- What it does: ties a ball nut to a linear guide, so that the nut travels and cannot turn.
- Datum: the vertical screw's axis; y toward the guide.
- Nut: Ø28 body that points up. Its flange, below this part, is Ø48 with flats at y ±20, and has six Ø5.5 holes on Ø38 at 0, 45, 135, 180, 225 and 315°.
- A thrust tube stands on top, with a flange of the same flats and M5 threads in line. The nut's screws pass through into it.
- Guide carriage: face at y = 42, four M3 threads 4 mm deep, 25 mm apart across and 20 mm up.
- Loads: 3.3 kN along the screw goes from nut to tube; 2.1 N m of screw torque and 180 N sideways go to the guide.
- Clean, greased, inside a housing.
- 20 a year.

The axial load should pass straight through, so the carrier is a plate clamped between nut and tube by the nut's six screws, which carry the pull. The guide gets just the torque, 2.1 N m, and the 180 N of side force. That force acts at the screw's axis, 42 mm from the carriage's face, and so adds a twist of 180 × 0.042 = 7.6 N m. At worst the carriage bears 9.7 N m about the vertical, which pulls two of its M3 screws, 25 mm from the other two, with 9.7/0.025/2 = 194 N each: little for an M3.

It is milled from 6061, from both sides. The plate is 14 mm thick and 50 mm wide, with a Ø28.05 bore that centres the nut.

At its back stands a leg, 7 mm thick and 30 mm high, that bolts to the carriage. The carriage's screws are 20 mm apart in height and the plate is 14, so their heads fit just above and below it, 0.25 mm clear. They go in before the nut and the thrust tube do, because both would stand in the key's way. With 7 mm of leg, an M3 × 10 screw enters the carriage by 3 of its 4 mm.

CAD program (CadQuery, mm):

```python
"""Nut carrier."""

import math
import cadquery as cq

NUT_D = 28
NUT_FLANGE = 48
NUT_FLAT = 40
NUT_PCD = 38
CARRIER_T, CARRIER_BACK, CARRIER_LEG = 14, 42, 7
BLOCK_PITCH = (25, 20)
CLEAR = {3: 3.4, 4: 4.5, 5: 5.5, 6: 6.6, 8: 9, 10: 11}
LEAD_IN = 0.4


def polar(r, angle):
    return r * math.cos(math.radians(angle)), r * math.sin(math.radians(angle))


NUT_SCREW_AT = [polar(NUT_PCD / 2, a) for a in (0, 45, 135, 180, 225, 315)]
BORE_D = NUT_D + 0.05

leg = (
    cq.Workplane("XZ", origin=(0, CARRIER_BACK, CARRIER_T / 2))
    .rect(NUT_FLANGE + 2, BLOCK_PITCH[1] + 10)
    .rarray(*BLOCK_PITCH, 2, 2)
    .circle(CLEAR[3] / 2)
    .extrude(CARRIER_LEG)
)

carrier = (
    cq.Workplane("XY", origin=(0, (CARRIER_BACK - NUT_FLAT / 2) / 2, CARRIER_T / 2))
    .box(NUT_FLANGE + 2, CARRIER_BACK + NUT_FLAT / 2, CARRIER_T)
    .edges("|Z and <Y")
    .fillet(6)
    .faces(">Z")
    .workplane(origin=(0, 0, CARRIER_T))
    .cskHole(BORE_D, BORE_D + 2 * LEAD_IN, 90)
    .pushPoints(NUT_SCREW_AT)
    .hole(CLEAR[5])
    .union(leg)
)

result = carrier
```
